Two rear legs hold up the frame of a card-pad dispenser. One carries a hinged clear door; the other carries a fixed clear pane and a stop button. One part must serve both. Heights are from the floor.

- The leg stands between a base tube at 142.8 mm and a top tube at 1,289.2 mm, both 50.8 mm wide and welded to it. A cross tube of the same width is welded to its side, with its top at 470 mm.
- The door hinges are centred at 720 and 1,000 mm, each with two M5 screws 28 mm apart, one above the other.
- The pane is held at 706 mm, and the button's box at 986 and 1,014 mm, also by M5 screws. All these screws, and the hinges', stand on the middle line of the leg's outer face.
- Carry 600 N down, and a 75 N side push at the top.
- 60 needed each year.

The width of the base and top tubes sets the section; the side push only checks it. If one leg took all 75 N at its full height of 1,146 mm, a square tube of 50.8 x 3 mm with rounded corners would see 75 x 1,146 / 8,070 = 11 MPa, and mild steel S235 yields at 235 MPa. The downward load is trivial beside that. The same width as the base and top tubes keeps the outer faces flush, so door and pane lie flat.

The pane's and the button's screw heights all fall on the hinges' screw heights. One row of four holes on one face therefore serves both legs, and the leg is simply turned to suit its side. The holes are 7 mm, for M5 rivet nuts, since a 3 mm wall holds under four turns of thread. The tube is sawn square and drilled in a jig. The nuts are set after welding and powder coating.

The part in build123d (millimetres):

```python
"""Station leg. Its lower end is z = 0, which is 142.8 above the floor."""

import math
from build123d import *

WALL = 3  # of frame tubes
RIVET_NUT = {5: (7, 10), 6: (9, 12), 8: (11, 15)}  # in tube walls: diameter and length as set
Y = Vector(0, 1, 0)
SIDES = (-1, 1)
TUBE = 50.8
STATION_BASE_Z = 92
STATION_TOP = 1340
GUARD_HINGE_ZS = (720, 1000)
GUARD_HINGE_PITCH = 28


def outline(corners):
    """A face through corners (x, y) or (x, y, radius)."""
    points, runs = [Vector(c[0], c[1]) for c in corners], []
    for k, corner in enumerate(corners):
        here = points[k]
        back, on = (points[k - 1] - here).normalized(), (points[(k + 1) % len(points)] - here).normalized()
        radius = corner[2] if len(corner) > 2 else 0
        half = math.radians(back.get_angle(on)) / 2
        reach = radius / math.tan(half) if radius else 0
        crown = here + (back + on).normalized() * (radius / math.sin(half) - radius) if radius else None
        runs.append((here + back * reach, crown, here + on * reach))
    edges = []
    for (start, crown, end), following in zip(runs, runs[1:] + runs[:1]):
        if crown is not None:
            edges.append(Edge.make_three_point_arc(start, crown, end))
        if (following[0] - end).length > 1e-6:
            edges.append(Edge.make_line(end, following[0]))
    face = Face(Wire(edges))
    return face if face.normal_at().Z > 0 else -face


def oblong(w, h, radius=0, at=(0, 0)):
    return outline([(at[0] + i * w / 2, at[1] + j * h / 2, radius) for i, j in ((-1, -1), (1, -1), (1, 1), (-1, 1))])


def box_section(w, h, wall):
    return Face(oblong(w, h, 2 * wall).outer_wire(), [oblong(w - 2 * wall, h - 2 * wall, wall).outer_wire()])


def boss(points, out, d, height, mode=Mode.ADD):
    with Locations(*[Plane(p, z_dir=out) for p in points]):
        Cylinder(d / 2, height, align=(Align.CENTER, Align.CENTER, Align.MIN), mode=mode)


def holes(points, out, d, depth):
    """Holes from points on a face that looks along out."""
    if points:
        boss(points, -out, d, depth, Mode.SUBTRACT)


def grid(dx, dy, at=(0, 0)):
    return [(at[0] + i * dx / 2, at[1] + j * dy / 2) for i in (SIDES if dx else (0,)) for j in (SIDES if dy else (0,))]


def upright(points, y):
    return [(x, y, z) for x, z in points]


STATION_LEG_L = STATION_TOP - STATION_BASE_Z - 2 * TUBE
STATION_LEG_Z = STATION_BASE_Z + TUBE


def station_tube(plane, length):
    extrude(plane * box_section(TUBE, TUBE, WALL), length)


HINGE_NUTS = upright([p for z in GUARD_HINGE_ZS for p in grid(0, GUARD_HINGE_PITCH, (0, z - STATION_LEG_Z))], -TUBE / 2)

with BuildPart() as part:
    station_tube(Plane.XY, STATION_LEG_L)
    holes(HINGE_NUTS, -Y, RIVET_NUT[5][0], 2 * WALL)

result = part.part
```
